Five of these sprung contacts in each busway switch unit, 10,000 a year, grip flat tabs 6.35 mm thick and pass 20 A to a 10 mm2 lead welded on before assembly. Measured from the contact's centre and the underside of the cap above it, it hangs in a seat 8.5 wide and 1.7 deep that ends 15.3 to one side and 19.3 to the other, with an opening of 18.8 x 20.8 for the part that goes down, and must float 2.5 along the seat and 1.5 across. It touches the tab 36 down, may reach 46 down between barriers 24 apart, and must catch a tab 1.7 off centre; the lead comes through a window of 12.9 x 9.4 centred 16.5 along the seat's longer side, 16 high, and the unit faces a 25 kA fault test indoors.

One strip forms both spring and conductor: two arms 16 wide and 1.5 thick, joined by a back with an ear at each end. The throat is 3.6 mm at rest, so a tab spreads each arm by 1.4. I estimate 37 N an arm, still to be tested, which puts 37 x 36 / 6 mm³ = 220 MPa in the arm's root. Plain copper would relax at that stress; beryllium copper keeps its grip without a second spring.

At 10,000 a year a progressive die pays. The strip is already hard, so the arms bend at three thicknesses and the lead's tab at two. Silver plating keeps the contact resistance low.

The ears are 7 wide, like the flat between the arms' bends, and leave the seat its float. One turns up 14 mm inside the window for the lead; its section carries 20 / (7 x 1.5) = 1.9 A/mm2. The mouth opens to 12.7, enough for a tab 3 mm off centre. The fault test must show that the arms hold at 25 kA.

The part in CadQuery (millimetres):

```python
"""Stab jaw."""

import cadquery as cq

JAW_T, JAW_BEND_R, JAW_W, JAW_BACK, JAW_THROAT, JAW_MOUTH = 1.5, 4.5, 16, 20, 4.5, 14  # the last three between mid-planes
JAW_REACH, JAW_L, JAW_EAR_W, JAW_EAR, JAW_TAB, JAW_TAB_H = 36, 45, 7, 14, 18, 14


def bent(plane, points, t, r=None):
    """Section of sheet t thick along its middle line; the inside radius is r, or one thickness."""
    radius = (r or t) + t / 2
    pts = [cq.Vector(*p) for p in points]
    normals = [cq.Vector(a.y - b.y, b.x - a.x).normalized() for a, b in zip(pts, pts[1:])]

    def side(s):
        """Start, three points of each bend's arc, and end, at s to the left of the middle line."""
        line = [pts[0] + normals[0] * s]
        for corner, n0, n1 in zip(pts[1:-1], normals, normals[1:]):
            k = radius if n0.cross(n1).z > 0 else -radius
            centre = corner + (n0 + n1) * (k / (1 + n0.dot(n1)))
            line += [centre + n * (s - k) for n in (n0, (n0 + n1).normalized(), n1)]
        line.append(pts[-1] + normals[-1] * s)
        return [(p.x, p.y) for p in line]

    left, right = side(t / 2), side(-t / 2)[::-1]
    section = cq.Workplane(plane).moveTo(*right[-1])
    for line in (left, right):
        section = section.lineTo(*line[0])
        for i in range(1, len(line) - 1, 3):
            section = section.lineTo(*line[i]).threePointArc(line[i + 1], line[i + 2])
        section = section.lineTo(*line[-1])
    return section.close()


arm = [(JAW_BACK / 2, -JAW_T / 2), (JAW_THROAT / 2, -JAW_REACH), (JAW_MOUTH / 2, -JAW_L)]
tab = JAW_TAB - JAW_T / 2
jaw = bent("YZ", [(-y, z) for y, z in arm[::-1]] + arm, JAW_T, JAW_BEND_R).extrude(JAW_W / 2, both=True)
# ears that rest in the base; the upright one takes the lead
ears = bent(
    "XZ", [(-JAW_EAR, -JAW_T / 2), (tab, -JAW_T / 2), (tab, JAW_TAB_H)], JAW_T, 2 * JAW_T
).extrude(JAW_EAR_W / 2, both=True)

result = jaw.union(ears)
```
